- Lower air chamber of a pneumatic isolator; at least 1.1 litres with the upper chamber fitted.
- Datum: the axis, at the underside.
- The upper chamber, 240 mm across, stands on it at z = 60. It has a spigot 189.9 mm across and 4 mm long, and six M6 screws on a 225 mm circle. The joint must be airtight.
- Two M5 screws come up from the plate below at (0, ±107).
- A levelling valve stands on a vertical M10 screw at (-21.8, -155.5), its underside at z = 72. Nuts above and below its support set the height.
- One G1/8 air fitting enters the side at z = 35, 45° from the +x axis toward -y.
- Dry air at up to 0.6 MPa, 48 pieces a year.

The valve's support decides the process. It reaches about 175 mm from the axis while the chamber needs only 120, so turning it from solid would start from a disc some 350 mm across. I sand cast it in A356, parted at the top of the lug, with 1.5° draft, and machine the ends and the bore.

A 190 mm bore, 48 mm deep over a 12 mm floor, holds 1.25 litres once the spigot is in. The wall is about 25 mm thick because the M6 threads must lie outside the seal; pressure alone loads it to only 0.6 x 95 / 25 = 2.3 MPa. An O-ring groove of 199 mm mean diameter runs between bore and screws.

The lug is 18 mm thick with a plain 11 mm hole, so the valve's screw slides freely until its nuts clamp it. A flat spot is faced for the air fitting.

The part in build123d (millimetres):

```python
"""Damping chamber."""

import math
from build123d import *

UP = (0, 0, 1)
DOWN = (0, 0, -1)
FRONT = (1, 0, 0)
RIGHT = (0, 1, 0)
MIDDLE = [(0, 0)]


def both(*sizes, about=0):
    return sorted(about + side * size for size in sizes for side in (-1, 1))


def polar(radius, angle):
    return radius * math.cos(math.radians(angle)), radius * math.sin(math.radians(angle))


def circle(diameter, count, start=0):
    return [polar(diameter / 2, start + 360 * k / count) for k in range(count)]


def span(size):
    """A span is (from, to), or one size about zero."""
    return sorted(size) if isinstance(size, (tuple, list)) else (-size / 2, size / 2)


def rounded(u, v, radius):
    (u0, u1), (v0, v1) = span(u), span(v)
    return [(u0, v0, radius), (u1, v0, radius), (u1, v1, radius), (u0, v1, radius)]


PITCH = {3: 0.5, 4: 0.7, 5: 0.8, 6: 1, 8: 1.25, 10: 1.5, 12: 1.75, 16: 2, 20: 2.5}
CLEARANCE = {3: 3.4, 4: 4.5, 5: 5.5, 6: 6.6, 8: 9, 10: 11, 12: 13.5, 16: 17.5}
COUNTERBORE = {3: 6.5, 4: 8, 5: 10, 6: 11, 8: 15, 12: 20, 16: 26}
G18 = 9.73
G18_CORE = 8.8
LEAD_IN = 1
CHAMBER_FEET = circle(214, 2, 90)
CHAMBER_SCREWS = circle(225, 6)
ISOLATOR_D = 240
DAMPER_H = 60
DAMPER_BORE = 190
CHAMBER_FLOOR = 12
SEAL_D = 199
SEAL_GROOVE = (4, 2.3)
VALVE_AT = polar(157, -98)
LUG_Z = (34, 52)
PORT_ANGLE, PORT_Z, LUG_W, LUG_PAD_W, DRAFT, CAST_R = -45, 35, 40, 110, 1.5, 3


def face(out, level, pattern=MIDDLE):
    """Places on the face that looks along out and lies at that coordinate; the pattern gives the other two coordinates."""
    k = [abs(v) for v in out].index(1)
    return [Plane((*p[:k], level, *p[k:]), x_dir=FRONT if k else RIGHT, z_dir=out).location for p in pattern]


def drill(places, diameter, depth):
    with Locations(*places):
        Cylinder(diameter / 2, depth, align=(Align.CENTER, Align.CENTER, Align.MAX), mode=Mode.SUBTRACT)


def tap(places, m, depth):
    """Blind tapped holes, drilled three pitches deeper than the thread."""
    drill(places, round(m - PITCH[m], 1), depth + 3 * PITCH[m])
    drill(places, m, depth)


def clear(places, m, depth, sink=0):
    """Clearance holes, counterbored sink deep."""
    drill(places, CLEARANCE[m], depth)
    if sink:
        drill(places, COUNTERBORE[m], sink)


def outline(points, plane):
    """A sketch through points (u, v) or (u, v, corner radius)."""
    with BuildSketch(plane) as sketch:
        Polygon(*[p[:2] for p in points], align=None)
        for u, v, radius in [p for p in points if len(p) == 3]:
            fillet(sketch.vertices().sort_by_distance((u, v, 0))[0], radius)
    return sketch.sketch


def turned(profile, mode=Mode.ADD):
    """An outline (radius, z), revolved about z."""
    revolve(outline(profile, Plane.XZ), Axis.Z, mode=mode)


def ring(outside, bore, z, mode=Mode.ADD):
    low, high = span(z)
    turned([(bore / 2, low), (outside / 2, low), (outside / 2, high), (bore / 2, high)], mode)


def lead_in(places, diameter, edge):
    """A 45 degree chamfer at the mouth of each bore."""
    with Locations(*places):
        Cone(diameter / 2, diameter / 2 + edge, edge, align=(Align.CENTER, Align.CENTER, Align.MAX), mode=Mode.SUBTRACT)


ISOLATOR_PORT = Rot(0, 0, PORT_ANGLE) * face(FRONT, ISOLATOR_D / 2 - 2, [(0, PORT_Z)])[0]


def damper_casting(stock=0):
    """The outside as cast, parted at the top of the valve's lug, with stock on both end faces."""
    (x, y), parting, pad = VALVE_AT, Plane.XY.offset(LUG_Z[1]), ISOLATOR_D / 2 + 2
    extrude(outline(rounded(both(LUG_W / 2, about=x), (y - LUG_W / 2, 0), 18), parting), LUG_Z[1] - LUG_Z[0], dir=DOWN, taper=DRAFT)
    fillet(edges().group_by(Axis.Z)[0], 2)
    with BuildSketch(parting) as wall:
        Circle(ISOLATOR_D / 2 + 0.5)
        RectangleRounded(LUG_PAD_W, pad, 8, align=(Align.CENTER, Align.MAX))
        fillet(wall.vertices().filter_by_position(Axis.X, *both(LUG_PAD_W)).group_by(Axis.Y)[-1], CAST_R)
    extrude(wall.sketch, DAMPER_H + stock - LUG_Z[1], dir=UP, taper=DRAFT)
    extrude(wall.sketch, LUG_Z[1] + stock, dir=DOWN, taper=DRAFT)
    on_pad = edges().filter_by_position(Axis.Y, *both(1, about=-pad)).filter_by_position(Axis.Z, LUG_Z[0] - 1, LUG_Z[1] + 1)
    fillet(on_pad.filter_by_position(Axis.X, *both(LUG_W / 2, about=x)), CAST_R)


with BuildPart() as part:
    damper_casting()
    drill(face(UP, DAMPER_H), DAMPER_BORE, DAMPER_H - CHAMBER_FLOOR)
    lead_in(face(UP, DAMPER_H), DAMPER_BORE, LEAD_IN)
    ring(SEAL_D + SEAL_GROOVE[0], SEAL_D - SEAL_GROOVE[0], (DAMPER_H - SEAL_GROOVE[1], DAMPER_H), Mode.SUBTRACT)
    clear(face(UP, LUG_Z[1], [VALVE_AT]), 10, LUG_Z[1] - LUG_Z[0])
    tap(face(UP, DAMPER_H, CHAMBER_SCREWS), 6, 14)
    tap(face(DOWN, 0, CHAMBER_FEET), 5, 10)
    drill([ISOLATOR_PORT * Pos(0, 0, 3)], 20, 3)
    drill([ISOLATOR_PORT], G18, 10)
    drill([ISOLATOR_PORT], G18_CORE, (ISOLATOR_D - DAMPER_BORE) / 2 + 3)

result = part.part
```
